A stacker's two sprung castors must be set to mid travel after the chassis is welded, and set again as the drive tyre wears. We need a packing piece for that, used in a stack of up to 12 mm above each castor, in steps of 2 mm.

It lies between the castor's top plate and a welded seat, both 110 × 135 mm with 10 mm corners. Measured from their common centre, four M10 screws pass at ±40 mm along the 110 mm side and ±52.5 mm along the 135 mm side. The seat has a 20 mm vent hole in its centre.

A castor normally bears 90 kg, and up to 400 kg on its stop. Floors are dry, with some washing. The operator's mechanic removes pieces on site. Each truck takes twelve, so 4,800 a year.

The step sets the thickness: 2 mm, so six pieces fill the 12 mm and one comes out for each 2 mm of tyre wear. The outline copies the castor plate, 110 × 135 mm with 10 mm corners, so no edge stands out.

Four 11 mm holes clear the M10 screws. They are closed holes, so a piece can't slip out if a screw loosens. The price is that the mechanic must take the screws right out to remove one.

An 80 × 70 mm window leaves the middle open, with the vent hole inside it. About 8,900 mm² still bears, and 400 kg presses on it with under 0.5 MPa.

Laser-cut galvanised sheet needs no coating, which would add to every step of the stack. The pieces are tumbled after cutting, since a burr would cut the mechanic's hand and hold the stack apart. A short run in plastic media is enough, and keeps the zinc on the faces. It only just blunts the edges, so they are drawn square.

The model, in build123d:

```python
"""Castor shim."""

from build123d import *

SIDES = (-1, 1)  # both ways from the centre, along x and y
CLEAR = {3: 3.4, 4: 4.5, 5: 5.5, 6: 6.6, 8: 9, 10: 11, 12: 13.5, 16: 17.5}  # ISO 273, medium
CASTOR_PLATE = (110, 135)
CASTOR_HOLES = (80, 105)
SHIM_T = 2
SHIM_WINDOW = (80, 70)
DOWN = (Align.CENTER, Align.CENTER, Align.MAX)


def corners(width, height):
    return [(i * width / 2, j * height / 2) for i in SIDES for j in SIDES]


def holes(d, depth, *places):
    """Holes from each place down its z axis."""
    with Locations(*places):
        Cylinder(d / 2, depth, align=DOWN, mode=Mode.SUBTRACT)


with BuildPart() as shim:
    with BuildSketch():
        RectangleRounded(*CASTOR_PLATE, 10)
        RectangleRounded(*SHIM_WINDOW, 10, mode=Mode.SUBTRACT)
    extrude(amount=SHIM_T)  # tumbled after cutting; the edges are drawn square
    holes(CLEAR[10], SHIM_T, *((x, y, SHIM_T) for x, y in corners(*CASTOR_HOLES)))

result = shim.part
```
